The left drive leg of a field robot holds a motor in its head and a chain down to the wheel. Design the wrap-round guard that closes its top, front, foot and back against mud and fingers. One per machine, five machines a year.

Heights and lengths are from the wheel axle; x is from the machine's middle. The steel leg leans 38° rearward. Its foot is round, radius 71.5 mm, and the leg is 143 mm deep. Beside the wheel its inner face is at x 660. From 220 mm up the leg it widens into the head, whose inner face is at x 540. The head's top is 359.5 mm up and its underside 205. It ends 490 mm behind the axle, and from x 590 outward its back slants forward at 35°. Outboard of x 660 the head is open below, from the leg to 388 mm behind the axle; the steel over this opening starts 208 mm up, and the guard closes it too.

The tyre, radius 200 mm, has its side wall at x 644.5. A flat aluminium side sheet with its inner face at x 730.7 completes the guard, and both come off together for chain work. Stones and clods strike it.

One strip can follow the whole outline, so I make it from 2.28 mm 5052 sheet: laser-cut, folded at the head and rolled round the foot. It welds to the aluminium side sheet along its outer edge, and the two lift off as one cover.

The outer radius at the foot is 75 mm. That leaves 1.2 mm between hood and steel, enough to slide on sideways. The front keeps that line up to the head and bends 52° into the flat top, whose rear edge follows the 35° slant. At the back the strip bends the other way into a short flat under the head.

The width changes with the leg. Over the head it reaches in to x 540; below 220 mm it stops at x 660.3, which keeps it 15.8 mm from the tyre. The step's inner corner has an 8 mm radius so that it doesn't tear. Powder coat follows welding.

The part in build123d (millimetres):

```python
"""Left leg hood, drawn in its place on the machine.

x is from the machine's middle, and negative on this side; y points rearward, and z up from the ground. The wheel axle is at y -590, z 200.
"""

import math
from build123d import *

SKIN, SKIN_R = 2.28, 2.5  # the hood's sheet, and its inside bend radius
SHEET = 3.04
PLAY = 0.3  # between sheets that slip into each other
PIVOT_Z = 480
BEAM_X, BEAM_W, BEAM_H, BEAM_FRONT = 565, 50, 150, -100
BEAM_IN, BEAM_OUT, BEAM_LO = BEAM_X - BEAM_W / 2, BEAM_X + BEAM_W / 2, PIVOT_Z - BEAM_H / 2
AXLE_Y = -590
AXLE_Z = 200
LEAN, LEG_R, NOTCH = 38, 75, 220  # the leg's lean, half its depth over the hood, and where its wide head ends
LEG_IN, LEG_OUT, HEAD_TOP, BACK_ANGLE = 660, 733, 563, 35


def leg_point(along, back):
    """(y, z) of a point so far up the leg from the axle, and so far behind the leg's middle."""
    sin, cos = math.sin(math.radians(LEAN)), math.cos(math.radians(LEAN))
    return AXLE_Y + along * sin + back * cos, AXLE_Z + along * cos - back * sin


def leg_at(z, back):
    """(y, z) where a line along the leg reaches the height z."""
    return leg_point((z - AXLE_Z + back * math.sin(math.radians(LEAN))) / math.cos(math.radians(LEAN)), back)


def back_y(x):
    """The slanted back of the leg's head."""
    return BEAM_FRONT - max(x - BEAM_OUT, 0) * math.tan(math.radians(BACK_ANGLE))


def inside_back_y(x):
    return back_y(x) - SHEET / math.cos(math.radians(BACK_ANGLE))


def folded(panels, inward, thickness=SKIN, radius=SKIN_R):
    """A bent sheet from the sharp-cornered outlines of its panels on one of its two faces.

    inward points from the first panel into the metal. The first edge of each further panel lies on an edge of an earlier one, and becomes a bend.
    """
    panels = [[Vector(p) for p in panel] for panel in panels]
    edges = [list(zip(panel, panel[1:] + panel[:1])) for panel in panels]
    normals = [sum((a.cross(b) for a, b in rim), Vector()).normalized() for rim in edges]
    metal, trims, bends = [Vector(inward).normalized()], [[] for _ in panels], []
    for k in range(1, len(panels)):
        a, b = edges[k][0]
        along = (b - a).normalized()
        parent, p, q = next((i, p, q) for i in range(k)
                            for p, q in edges[i] if all((v - p).length + (q - v).length - (q - p).length < 1e-6 for v in (a, b)))
        back, onward = normals[parent].cross((q - p).normalized()), normals[k].cross(along)
        angle, axis = (-back).get_angle(onward), onward.cross(back).normalized()
        depth = radius + thickness if onward.dot(metal[parent]) > 0 else -radius
        setback = abs(depth) * math.tan(math.radians(angle / 2))
        metal.append(metal[parent].rotate(Axis((0, 0, 0), axis), angle))
        start, end = a - along * 1.25 * thickness, b + along * 1.25 * thickness  # with the bend reliefs
        for i, way in ((parent, back), (k, onward)):
            trims[i].append([start - way, end - way, end + way * setback, start + way * setback])
        root = [a + back * setback, b + back * setback]
        section = Face(Wire.make_polygon(root + [v + metal[parent] * thickness for v in root[::-1]]))
        bends.append((section, Axis(root[0] + metal[parent] * depth, axis), angle))
    with BuildPart() as sheet:
        for panel, side, trim in zip(panels, metal, trims):
            plane = Plane(panel[0], x_dir=panel[1] - panel[0], z_dir=side)
            with BuildSketch(plane, mode=Mode.PRIVATE) as flat:
                for k, outline in enumerate([panel, *trim]):
                    Polygon(*[tuple(plane.to_local_coords(p))[:2] for p in outline], align=None, mode=Mode.SUBTRACT if k else Mode.ADD)
            extrude(flat.sketch.faces().sort_by(SortBy.AREA)[-1], thickness, dir=side)
        for section, axis, angle in bends:
            revolve(section, axis, angle)
    return sheet.part


def mirrored(side, panels):
    return [[(side * x, y, z) for x, y, z in panel] for panel in panels]


side = -1

out = LEG_OUT - SKIN
brow, knee, notch = leg_at(HEAD_TOP, -LEG_R), leg_at(BEAM_LO, LEG_R), leg_point(NOTCH, -LEG_R)
toe, heel, narrow = leg_point(0, -LEG_R), leg_point(0, LEG_R), LEG_IN + PLAY
front = [[(BEAM_IN, *brow), (out, *brow), (out, back_y(out), HEAD_TOP), (BEAM_OUT, BEAM_FRONT, HEAD_TOP), (BEAM_IN, BEAM_FRONT, HEAD_TOP)],
         [(BEAM_IN, *brow), (out, *brow), (out, *toe), (narrow, *toe), (narrow, *notch), (BEAM_IN, *notch)]]
rear = [[(narrow, *knee), (out, *knee), (out, inside_back_y(out) - PLAY, BEAM_LO), (narrow, inside_back_y(out) - PLAY, BEAM_LO)],
        [(narrow, *knee), (out, *knee), (out, *heel), (narrow, *heel)]]
with BuildPart() as hood:
    add(folded(mirrored(side, front), (0, 0, -1)))
    fillet(hood.edges().sort_by(lambda e: (e.center() - Vector(side * narrow, *notch)).length)[0], 8)
    with BuildSketch(Plane.YZ.offset(side * narrow)):
        with Locations(Location((AXLE_Y, AXLE_Z), -LEAN)):
            Circle(LEG_R)
            Circle(LEG_R - SKIN, mode=Mode.SUBTRACT)
            Rectangle(3 * LEG_R, 2 * LEG_R, align=(Align.CENTER, Align.MIN), mode=Mode.SUBTRACT)
    extrude(amount=side * (out - narrow))
    add(folded(mirrored(side, rear), (0, 0, 1)))

result = hood.part
```
